Design the track on which a row of 3 mm balls rolls in a small linear guide of a microscope stage.

- It is glued into an inside corner of a milled aluminium groove, 3.5 mm high. A second, identical track fills the opposite corner, and the two must not touch.
- Measured from the two walls of its corner, the ball's centre runs 1.97 mm from the groove's floor and 1.75 mm from its side. The ball must touch the track at 45 degrees.
- The load is up to 38 N at one ball contact.
- The same track serves grooves of two lengths. In the longer, ball centres sweep 106 mm and stop pins stand 122 mm apart, face to face; in the shorter, ball centres sweep 94 mm and the pins stand 110 mm apart. The track must fit between the pins in both.
- It must be straight as delivered; there is no grinding after gluing.
- The guides run in grease, indoors.
- Each stage takes eight, so 16,000 a year.

A 38 N point contact would dent aluminium, so the track is hard spring steel. I start from 1.5 mm square wire that is already hard. It is cut to length and one corner is ground away at 45 degrees. There is no quench afterwards to bend it, but any bow from the grinding must be straightened out.

The ball's position fixes the ground face. The centre lies (1.97 + 1.75)/1.414 = 2.63 mm from the corner along the diagonal; less the ball's 1.5 mm radius, the face must lie 1.13 mm out. That leaves a face about 2 mm wide with 0.1 mm flats at its edges. The corner that goes into the groove is blunted by 0.1 mm, so it does not ride on the groove's inside radius.

Two wires take 3 mm of the 3.5 mm height and stay 0.5 mm apart. The length is 109 mm, between the 106 mm sweep in the longer groove and the 110 mm between the pins in the shorter.

The model, in CadQuery:

```python
"""Race. Along x, from the corner of its groove."""

import cadquery as cq

RACE_LEG = 1.6
RACE_BLUNT = 0.1
RACE_L = 109
RACE_WIRE = RACE_LEG - RACE_BLUNT
length = RACE_L

result = (
    cq.Workplane("YZ")
    .polyline([
        (-RACE_BLUNT, 0),
        (-RACE_WIRE, 0),
        (-RACE_WIRE, -RACE_BLUNT),
        (-RACE_BLUNT, -RACE_WIRE),
        (0, -RACE_WIRE),
        (0, -RACE_BLUNT),
    ])
    .close()
    .extrude(length / 2, both=True)
)
```
